Front and side walls for a lifter's power cabinet, 304.8 mm wide and 182 deep. It stands on a deck; its lid lies 766.3 mm up. The rear has a door. Sides are as seen from the front.

Front, mm right of middle / height:
- pipe fitting 22 across: 0/521
- M25 gland: 105/495
- M5 pairs, 90 apart vertically: 62/285, 62/423

Right wall, depth / height:
- charger, four M5 on 111 × 183: 83/626
- switch 38 × 60: 98/446, M4s 27 either side, 23 higher
- inlet 43: 102/377, M4s 27 above and below
- key switch 22: 102/300
- lamp 8: 93/253
- hinge nuts for 5.4 holes: 173/64, 274, 484, 694

Left wall: M10s at 38/521 and 120.5/521 carry a 14 kg pump.

Batteries below and charger above need air; drips stay out. 120 yearly.

Three walls with many openings suit one folded sheet. Two bends replace two corner welds and keep the hole patterns in fixed relation to each other.

The sheet is 2.66 mm DC01, which folds cleanly to an inside radius of 2.66 mm and gives the pump's two bolts a firm wall. A sheared blank takes its openings on a punch press with standard tools. At 120 a year, that avoids a die of its own.

The equipment fixes the hole positions. Apart from the 5.4 mm holes, which grip the hinge's nuts, each hole is slightly larger than what passes through it. The pipe fitting gets 26 mm, so that it can be reached and aligned.

For air, each side has eleven louvres: five low, beside the batteries, and six high, at the charger's level. Their hoods are 60 mm long, stand 6 mm out and open downward, so drips run past. The rear stays fully open for fitting the equipment.

CAD program (FreeCAD, mm):

```python
"""Cabinet shell. Its front lies on z = 0, x across the machine, to the left as seen from the front, and y up from the deck.
The constants and hole lists give places on the lifter instead: x rearward from 323 before the front, y to the left, z up from the floor, 181 below the deck."""

import FreeCAD as App
import Part
from FreeCAD import Vector

GAUGE_12 = 2.66
CLEAR = {4: 4.5, 5: 5.5, 6: 6.6, 8: 9, 10: 11, 12: 13.5, 16: 17.5}  # clearance holes
DECK_Z = 181
LINE_Z = 702
CABINET_X, CABINET_D, CABINET_W, CABINET_TOP = 323, 182, 304.8, 950
CABINET_H = CABINET_TOP - GAUGE_12 - DECK_Z
DOOR_X = 533
DOOR_D = 25
HINGE_X = (CABINET_X + CABINET_D + DOOR_X - DOOR_D) / 2
HINGE_Z, HINGE_HOLE_X, HINGE_SCREWS, CLINCH_HOLE = 200, -10.5, [45 + 210 * k for k in range(4)], 5.4
LOUVRE, LOUVRE_X, LOUVRE_ZS = (60, 14, 6), 428, [z + 19.5 * k for z, count in ((233, 5), (738, 6)) for k in range(count)]
PUMP_SCREW_XS = (361, 443.5)  # in the cabinet's left wall
CHARGER_X, CHARGER_Z, CHARGER_HOLES = 406, 806.5, (111, 183)
MASTER_X, MASTER_Z, MASTER, MASTER_SCREWS = 421, 627, (38, 60), [(-27, 23), (27, 23)]
INLET_X, INLET_Z, INLET_D, INLET_SCREWS = 425, 558, 43, (-27, 27)  # NEMA 5-15 flanged inlet
KEY_Z, KEY_D, LAMP_X, LAMP_Z, LAMP_D = 481, 22, 416, 434, 8
GLAND_Y, GLAND_Z, GLAND_D = -105, 676, 25
FUSE_Y, FUSE_Z, TERMINAL_Z, BLOCK_SCREWS = -62, 466, 604, (-45, 45)
X = Vector(1, 0, 0)
SIDES = (-1, 1)


def corners(size):
    return [(a * size[0] / 2, b * size[1] / 2) for a in SIDES for b in SIDES]


def block(inset, radius):
    """The cabinet's block, inset at the front and sides, with its two upright front edges rounded."""
    box = Part.makeBox(CABINET_W - 2 * inset, CABINET_H, CABINET_D - inset, Vector(inset - CABINET_W / 2, 0, inset))
    edges = [e for e in box.Edges if abs(e.Length - CABINET_H) < 1e-6 and e.CenterOfMass.z < CABINET_D / 2]
    return box.makeFillet(radius, edges)


def louvre(length, width, height):
    """The hood of a louvre on z = 0, open toward -y."""
    a, b = length / 2, width / 2
    wedge = Part.makePolygon([Vector(-a, -b, 0), Vector(-a, b, 0), Vector(-a, -b, height), Vector(-a, -b, 0)])
    trapezoid = Part.makePolygon([Vector(-a, -width, 0), Vector(a, -width, 0), Vector(a - height, -width, height),
                                  Vector(height - a, -width, height), Vector(-a, -width, 0)])
    return Part.Face(wedge).extrude(Vector(length, 0, 0)).common(Part.Face(trapezoid).extrude(Vector(0, 2 * width, 0)))


FRONT_HOLES = [(0, LINE_Z, 26), (GLAND_Y, GLAND_Z, GLAND_D + 0.4), *[(FUSE_Y, z + k, CLEAR[5]) for z in (FUSE_Z, TERMINAL_Z) for k in BLOCK_SCREWS]]  # y, z, diameter
CHARGER_SCREWS = [(CHARGER_X + x, CHARGER_Z + z) for x, z in corners(CHARGER_HOLES)]
SIDE_HOLES = [(INLET_X, INLET_Z, INLET_D + 1), (INLET_X, KEY_Z, KEY_D + 0.4), (LAMP_X, LAMP_Z, LAMP_D + 0.2), *[(x, z, CLEAR[5]) for x, z in CHARGER_SCREWS],
              *[(MASTER_X + x, MASTER_Z + z, CLEAR[4]) for x, z in MASTER_SCREWS], *[(INLET_X, INLET_Z + z, CLEAR[4]) for z in INLET_SCREWS],
              *[(HINGE_X + HINGE_HOLE_X, HINGE_Z + z, CLINCH_HOLE) for z in HINGE_SCREWS]]  # x, z, diameter
FAR_HOLES = [(x, LINE_Z, CLEAR[10]) for x in PUMP_SCREW_XS]

near = Vector(-CABINET_W / 2, -DECK_Z, -CABINET_X)
far = near + Vector(CABINET_W - GAUGE_12, 0, 0)
shell = block(0, 2 * GAUGE_12).cut(block(GAUGE_12, GAUGE_12))

holes = [Part.makeCylinder(d / 2, GAUGE_12, Vector(y, z - DECK_Z, 0)) for y, z, d in FRONT_HOLES]
for wall, places in ((near, SIDE_HOLES), (far, FAR_HOLES)):
    for along, z, d in places:
        holes.append(Part.makeCylinder(d / 2, GAUGE_12, wall + Vector(0, z, along), X))
master_x, master_z = MASTER[0] + 1, MASTER[1] + 1
holes.append(Part.makeBox(GAUGE_12, master_z, master_x, near + Vector(0, MASTER_Z - master_z / 2, MASTER_X - master_x / 2)))
shell = shell.cut(holes)

hoods, hollows = [], []
for depth, shapes in ((0, hoods), (GAUGE_12, hollows)):
    for s in SIDES:
        for z in LOUVRE_ZS:
            place = App.Placement(Vector(s * (CABINET_W / 2 - depth), z - DECK_Z, LOUVRE_X - CABINET_X),
                                  App.Rotation(Vector(0, 1, 0), s * 90))
            shapes.append(louvre(*LOUVRE).transformed(place.toMatrix()))
shell = shell.multiFuse(hoods).removeSplitter().cut(hollows)

result = shell.removeSplitter()
Part.show(result)
```
